Three planets of a reducer's last stage drive this shaft, which turns a pulley at 120 rpm. Its datum is the face against which the rear of two 17 mm bore ball bearings rests; the pair and the rib between them fill the first 23 mm forward, held by a shim and circlip.

The pulley, 14 mm bore and 30 mm long, starts at 26 mm and has a 5 x 5 x 20 mm key. Behind the datum, the planets' thrust washers bear at 11.5 mm. The planets run on 8 mm pins at 13.5 mm radius, and each loads its pin with 790 N at 18.8 mm. Everything behind the datum turns in a 45 mm bore; a fixed flange ends level with it. The shaft carries 32 N m, 230 N axially and 400 N across at 41 mm; torque and pin loads double in a stop. Yearly need: 1,500.

I make shaft and planet carrier in one piece, so no joint between them has to pass 64 N m. Tempered 42CrMo4 bar is turned, milled and reamed, then ground between centres.

The keyway is 3 mm deep and leaves an 11 mm circle: 16 x 32,000 / (π x 11³) = 122 MPa in shear, 244 in a stop, against about 370 at yield.

The disc is 44 mm across, 0.5 mm clear of the bore all round, and 11 mm thick for the sake of the pins. Each seat is reamed to 7.976 mm and grips over 9.1 mm, with 4.5 mm of wall outside it. The seats are blind, so each pin is pressed to a floor that sets its depth, and a 3 mm vent lets the air out and a drift in. A 20 mm shoulder keeps the disc 0.5 mm off the flange. The grinding wheel runs out in 1.1 mm reliefs.

The model, in FreeCAD:

```python
"""Output shaft. z = 0 is the bearing shoulder; the keyway and one pin lie toward +x."""

import math
import FreeCAD as App
import Part
from FreeCAD import Vector

PRESS = 0.02  # interference of the key in its keyway
SEAT_PRESS = 0.005  # interference of a ball bearing on its k5 journal
REAM_STOCK = 0.2  # on the diameter, for the reamer
BREAK = 0.3  # chamfer of small edges and of the mouths of holes
DRILL_POINT = 140  # angle of the point in which the centre holes end
CENTRE_D, CENTRE_MOUTH, CENTRE_L, CENTRE_ANGLE = 2, 4.25, 4, 60
OUT_BORE = 17
OUT_W = 10
OUT_END_FLOAT = 0.1  # axial play of the fitted C3 bearings, which the shim takes up first
OUT_PRELOAD = 0.03  # it then draws their inner rings together by this much more: back to back, with about 150 N
OUT_DRAW = OUT_END_FLOAT + OUT_PRELOAD  # both bearings share it; drawn on the front one
RIB_T = 3
MODULE = 0.6
SUN_TEETH = 18
RING_TEETH = 72
ORBIT = MODULE * (SUN_TEETH + RING_TEETH) / 4
PLANETS = 3
DISC_D, DISC_T = 44, 11  # the output shaft's carrier disc, which turns free in the housing's pilot bore
OUT_PIN_D = 8
PIN_PRESS = 0.003  # interference, as a part of the diameter
PIN_FLOOR = 0.8
PIN_VENT = 3  # through the floor, for the air and for a drift
PIN_UNREAMED = 0.5  # above the floor, beside the pin's lead
SHAFT_D = 14
SHAFT_FIT = 0.01  # h7
SHAFT_L = 30
TIP_CHAMFER = 0.8
JOURNAL_L = 26
SHOULDER_D = 20
SHOULDER_T = 0.5
RELIEF_W = 1.1  # run-out for the grinding wheel
RELIEF_DEPTH = 0.2
KEY_W, KEY_H, KEY_L, KEYWAY_DEPTH = 5, 5, 20, 3  # DIN 6885 A
KEYWAY_W = KEY_W - PRESS  # P9
KEY_AT = JOURNAL_L + SHAFT_L / 2
SHIM_T = 0.5
OUT_CLIP_AT = 2 * OUT_W + RIB_T - OUT_DRAW + SHIM_T
OUT_CLIP = dict(groove=16.2, slot=1.1, t=1)
OUT_GROOVE_AT = OUT_CLIP_AT + OUT_CLIP["t"] - OUT_CLIP["slot"]  # the ring bears on the groove's outer flank


def half_section(*corners):
    """The face of a turned piece, through corners (diameter, z)."""
    points = [Vector(d / 2, 0, z) for d, z in corners]
    return Part.Face(Part.makePolygon(points + points[:1]))


def point_length(d):
    return d / 2 / math.tan(math.radians(DRILL_POINT / 2))


def centre_hole():
    """The room of a centre hole below z = 0."""
    cone = (CENTRE_MOUTH - CENTRE_D) / 2 / math.tan(math.radians(CENTRE_ANGLE / 2))
    section = half_section((0, 0), (CENTRE_MOUTH, 0), (CENTRE_D, -cone), (CENTRE_D, -CENTRE_L), (0, -CENTRE_L - point_length(CENTRE_D)))
    return section.revolve(Vector(0, 0, 0), Vector(0, 0, 1), 360)


def pin_seat(pin_d, thickness):
    """The room of a planet pin's seat in a carrier below z = 0: reamed, with a flat floor and a vent."""
    d, drilled, floor = pin_d * (1 - PIN_PRESS), pin_d - REAM_STOCK, PIN_FLOOR - thickness
    foot = [(d, floor + PIN_UNREAMED), (drilled, floor + PIN_UNREAMED), (drilled, floor), (PIN_VENT, floor), (PIN_VENT, -thickness)]
    section = half_section((0, 0), (d + 2 * BREAK, 0), (d, -BREAK), *foot, (0, -thickness))
    return section.revolve(Vector(0, 0, 0), Vector(0, 0, 1), 360)


def groove(d, outer_start, outer_end, z, width):
    """The corners of a groove from z upward, between the diameters beside it."""
    return [(outer_start, z), (d, z), (d, z + width), (outer_end, z + width)]


journal, end, tip, back = OUT_BORE + SEAT_PRESS, SHAFT_D - SHAFT_FIT, JOURNAL_L + SHAFT_L, -SHOULDER_T - DISC_T
disc = [
    (0, back),
    (DISC_D - 2 * BREAK, back),
    (DISC_D, back + BREAK),
    (DISC_D, -SHOULDER_T - BREAK),
    (DISC_D - 2 * BREAK, -SHOULDER_T),
    (SHOULDER_D, -SHOULDER_T),
]
shaft = half_section(
    *disc,
    *groove(OUT_BORE - 2 * RELIEF_DEPTH, SHOULDER_D, journal, 0, RELIEF_W),
    *groove(OUT_CLIP["groove"], journal, journal, OUT_GROOVE_AT, OUT_CLIP["slot"]),
    (journal, JOURNAL_L - BREAK),
    *groove(SHAFT_D - 2 * RELIEF_DEPTH, journal - 2 * BREAK, end, JOURNAL_L, RELIEF_W),
    (end, tip - TIP_CHAMFER),
    (end - 2 * TIP_CHAMFER, tip),
    (0, tip),
).revolve(Vector(0, 0, 0), Vector(0, 0, 1), 360)

# centre holes
shaft = shaft.cut(centre_hole().translated(Vector(0, 0, tip)))
shaft = shaft.cut(centre_hole().rotated(Vector(0, 0, 0), Vector(1, 0, 0), 180).translated(Vector(0, 0, back)))

# keyway
x, r = SHAFT_D / 2 - KEYWAY_DEPTH, KEYWAY_W / 2
low, high = KEY_AT - (KEY_L - KEY_W) / 2, KEY_AT + (KEY_L - KEY_W) / 2
slot = Part.Wire([
    Part.LineSegment(Vector(x, r, low), Vector(x, r, high)).toShape(),
    Part.Arc(Vector(x, r, high), Vector(x, 0, high + r), Vector(x, -r, high)).toShape(),
    Part.LineSegment(Vector(x, -r, high), Vector(x, -r, low)).toShape(),
    Part.Arc(Vector(x, -r, low), Vector(x, 0, low - r), Vector(x, r, low)).toShape(),
])
shaft = shaft.cut(Part.Face(slot).extrude(Vector(KEY_H, 0, 0)))

# planet pins
seat = pin_seat(OUT_PIN_D, DISC_T).rotated(Vector(0, 0, 0), Vector(1, 0, 0), 180).translated(Vector(ORBIT, 0, back))
for i in range(PLANETS):
    shaft = shaft.cut(seat.rotated(Vector(0, 0, 0), Vector(0, 0, 1), i * 360 / PLANETS))

result = shaft
Part.show(result)
```
